This plate closes the top of a cargo drone's centre frame and holds eight arms in place. We need 40 a year, for outdoor use. Datum is the centre; bay lines lie every 45° from 0°, arm lines midway.

On each arm line:
- Tube clamps at radius 280 and 460, each with M8 bolts 44 either side and a boss 30 across by 12 along, 3.5 high.
- A grommet for an 18 mm hole at 218.

On each bay line:
- A battery, 178 radially by 160, centred at 386, passes through.
- A 3 mm wall from radius 491, with 30 mm tabs at ±110.
- A socket body 30 x 58 at (250, 34), M4 screws 38 either side.
- Strap screws M4 at (366, ±102).
- A shelf screw M4 at 166; the shelf, 348 across flats, covers an access opening.

Each arm lifts up to 1.54 kN. Nobody can reach the underside after closing.

Everything that meets this deck does so through flat openings, so it is one waterjet-cut sheet of 7075, 4 mm thick, with drilled threads and paint. A laser would leave fine cracks along the edges of this alloy. The outline is an octagon 1,000 mm across flats, with its corners on the arm lines, so that its flats run along the walls.

The battery wells are 185 x 167 mm, which leaves 3.5 mm all round a pack: 1.5 mm for plastic edge trim and 2 mm of play. They leave a spoke about 79 mm wide at its narrowest along each arm. Well corners have a 14 mm radius, so that no sharp notch starts a crack beside the clamps.

Boss slots have 0.2 mm of play a side and locate the clamps, so the 9 mm bolt holes needn't. Wall slots have 0.3 mm a side. The access opening is 316 mm across flats and leaves the shelf a 16 mm lap for its screws.

The M4 holes are tapped in the sheet, because no nut could be held below. Four millimetres give more than five turns.

CAD program (build123d, mm):

```python
"""Top deck."""

from functools import cache
from math import cos, radians, sin
from build123d import *

ARMS = 8
STEP = 360 / ARMS
CLAMP_R = (280, 460)
CLEAR = {3: 3.4, 4: 4.5, 5: 5.5, 6: 6.6, 8: 9}  # ISO 273, medium
DECK_FLAT = 500
TOP_T = 4
CLAMP_BOLT_Y = 44
BOSS = (30, 12)
BOSS_CORNER = 3
BOSS_PLAY = 0.2
WALL_R = 491
WALL_T = 3
TAB_Y, TAB_W, TAB_PLAY = 110, 30, 0.3
PACK_R = 386
PACK_L = 178
PACK_W = 160
WELL_PLAY = 3.5
WELL_CORNER = 14
STRAP_X = -20
STRAP_FOOT = (92, 112)
SOCKET_AT = (250, 34)
SOCKET_BODY = (30, 58)
SOCKET_EARS = 38
HATCH_FLAT = 158
HATCH_CORNER = 60
SHELF_LAP = 16
DECK_HOLE_R = 218
DECK_HOLE_D = 18


def polar(r, angle):
    return r * cos(radians(angle)), r * sin(radians(angle))


def round_arms(points):
    return [(Rot(0, 0, STEP * (k + 0.5)) * Pos(*p)).position for k in range(ARMS) for p in points]


def round_bays(points):
    return [(Rot(0, 0, STEP * k) * Pos(*p)).position for k in range(ARMS) for p in points]


CLAMP_BOLTS = round_arms([(r, side * CLAMP_BOLT_Y) for r in CLAMP_R for side in (-1, 1)])
SOCKET_SCREWS = [(SOCKET_AT[0], SOCKET_AT[1] + side * SOCKET_EARS) for side in (-1, 1)]
SHELF_SCREWS = [polar(HATCH_FLAT + SHELF_LAP / 2, STEP * k) for k in range(ARMS)]
STRAP_SCREWS = [(PACK_R + STRAP_X, side * sum(STRAP_FOOT) / 2) for side in (-1, 1)]


def octagon(flat, corner):
    with BuildSketch() as plan:
        RegularPolygon(flat, ARMS, major_radius=False, rotation=STEP / 2)
        fillet(plan.vertices(), corner)
    return plan.sketch


@cache
def deck_outline():
    """The octagon, the battery wells, the slots for the walls' tabs and the clamps' bosses, and the clamps' bolt holes."""
    with BuildSketch() as deck:
        add(octagon(DECK_FLAT, 30))
        with PolarLocations(PACK_R, ARMS):
            RectangleRounded(PACK_L + 2 * WELL_PLAY, PACK_W + 2 * WELL_PLAY, WELL_CORNER, mode=Mode.SUBTRACT)
        with PolarLocations(WALL_R + WALL_T / 2, ARMS), Locations((0, -TAB_Y), (0, TAB_Y)):
            Rectangle(WALL_T + 2 * TAB_PLAY, TAB_W + 2 * TAB_PLAY, mode=Mode.SUBTRACT)
        with PolarLocations(0, ARMS, STEP / 2), Locations(*[(r, 0) for r in CLAMP_R]):
            RectangleRounded(BOSS[1] + 2 * BOSS_PLAY, BOSS[0] + 2 * BOSS_PLAY, BOSS_CORNER, mode=Mode.SUBTRACT)
        with Locations(*CLAMP_BOLTS):
            Circle(CLEAR[8] / 2, mode=Mode.SUBTRACT)
    return deck.sketch


@cache
def make_top_deck():
    with BuildPart() as deck:
        with BuildSketch():
            add(deck_outline())
            with PolarLocations(0, ARMS), Locations(SOCKET_AT):
                RectangleRounded(SOCKET_BODY[0] + 1, SOCKET_BODY[1] + 1, 3, mode=Mode.SUBTRACT)
            add(octagon(HATCH_FLAT, HATCH_CORNER), mode=Mode.SUBTRACT)
            with PolarLocations(DECK_HOLE_R, ARMS, STEP / 2):
                Circle(DECK_HOLE_D / 2, mode=Mode.SUBTRACT)
        extrude(amount=TOP_T)
        with Locations(*round_bays(SOCKET_SCREWS + STRAP_SCREWS), *SHELF_SCREWS):
            Hole(4 / 2)  # M4
    return deck.part


result = make_top_deck()
```
